- Two of these, back to back on one shaft, sweep table tennis balls one at a time round a curved guide and into a riser. 6,000 a year.
- Balls: 40.0 to 40.6 mm. 90 a minute at 15 rpm.
- Datum: the plane where the two meet, which is the middle of the 44 mm wide ball way.
- The guide has a 62 mm radius about the shaft. The riser's centreline passes 40 mm from the shaft, and its near wall has a slot reaching 12.5 mm to each side of the datum.
- Shaft 6 mm, with a 2.5 x 20 mm spring pin across it, 5 mm from the datum. The pin is in the shaft before the star goes on.
- A bush ends 19.3 mm from the datum, and the 14 mm boss that holds it ends at 19.1 mm.
- A jam puts 1 N m on each star.

Ninety balls at 15 rpm means six pockets, so there are six arms. They reach a 50 mm radius, past the balls' centres, and keep 12 mm from the guide.

The arms stand 8 to 11 mm from the datum. There a 40.6 mm ball is only 37.3 mm across, so it sits between two arms that could not take its full diameter. Their outer faces clear the riser's slot by 1.5 mm.

Acetal slides well on balls and needs no grease. As an arm lifts a ball into the riser, the ball runs out to the arm's tip. In a jam there, 1 N m at 50 mm is 20 N on one arm. At the disc's edge, 30 mm further in, the arm is 5.9 x 3 mm: 600 / 17.4 = 34 MPa. The ball bears on the arm's inner edge, 8 mm off the ball's middle, so it also pushes the arm outward with 20 x 8 / 18.7 = 8.6 N. Across the 3 mm that adds 258 / 8.85 = 29 MPa. Acetal yields at about 65 MPa, so these 63 MPa leave nothing to spare, and the arm as drawn is too weak. The arms and the disc must become 4 mm thick, outward: 600 / 23.2 + 258 / 15.7 = 42 MPa. The riser's slot must then reach 13.5 mm to each side, so that the arms still clear it by 1.5 mm.

The pin's slot is open toward the datum, so the star simply slides over the pin. The hub ends at 18.8 mm, 0.3 mm short of the boss round the bush. The mould parts through the arms.

The part in CadQuery (millimetres):

```python
"""Rotor star. Half of the feed rotor; two stand back to back."""

import math
import cadquery as cq

DRAFT = 0.6  # degrees, on the bore and the pin's slot; the hub and the bar round the pin have 1
ARMS, ARM_R, STAR_R = 6, 50, 20  # a pocket takes one ball, and the next arm comes down well ahead of the second ball's crown
ARM_X, ARM_THICK, HUB_END = 8, 3, 18.8  # the arms stand so far apart that the largest 40+ ball, 40.6, lies free in its pocket
SHAFT_D = 6
DRIVE_PIN, DRIVE_PIN_LENGTH, DRIVE_PINS = 2.5, 20, (-5, 5, 27.2)  # one for each star and one for the gear


def tan(degrees):
    return math.tan(math.radians(degrees))


def lead_in(d):
    """Chamfers the mouth of a bore by 0.5."""
    return cq.Workplane(obj=cq.Solid.makeCone(d / 2 + 0.5, d / 2 - 0.8, 1.3))


def pin_slot(face, floor):
    """Takes a drive pin that lies along y."""
    width, length = DRIVE_PIN + 0.08, DRIVE_PIN_LENGTH + 1
    widening = 2 * (floor - face) * tan(DRAFT)
    return (
        cq.Workplane("XY", origin=(0, 0, face))
        .rect(width + widening, length + widening)
        .workplane(offset=floor - face)
        .rect(width, length)
        .loft(ruled=True)
    )


PIN_BAR = cq.Sketch().rect(7.2, DRIVE_PIN_LENGTH + 5.2).vertices().fillet(2)

arm = (
    cq.Workplane("XY", origin=(0, 0, ARM_X))
    .polyline([(STAR_R - 5, -3.2), (ARM_R, -1.45), (ARM_R, 1.45), (STAR_R - 5, 3.2)])
    .close()
    .extrude(ARM_THICK)
    .edges("|Z and >X")
    .fillet(1.4)
)

star = cq.Workplane("XY", origin=(0, 0, ARM_X)).circle(STAR_R).extrude(ARM_THICK)
for k in range(ARMS):
    star = star.union(arm.rotate((0, 0, 0), (0, 0, 1), k * 360 / ARMS))

hub = cq.Workplane("XY", origin=(0, 0, ARM_X)).circle(6).extrude(-ARM_X, taper=1)
pin_bar = cq.Workplane("XY", origin=(0, 0, ARM_X)).placeSketch(PIN_BAR).extrude(-ARM_X, taper=1)
hub_end = (
    cq.Workplane("XY", origin=(0, 0, ARM_X + ARM_THICK))
    .circle(6)
    .extrude(HUB_END - ARM_X - ARM_THICK, taper=1)
)
star = star.union(hub).union(pin_bar).union(hub_end)

bore_r = SHAFT_D / 2 + 0.03
bore = cq.Workplane(obj=cq.Solid.makeCone(bore_r, bore_r + HUB_END * tan(DRAFT), HUB_END))
star = (
    star.cut(bore)
    .cut(lead_in(SHAFT_D))
    .cut(pin_slot(0, DRIVE_PINS[1] + DRIVE_PIN / 2 + 0.05))
)

result = star
```
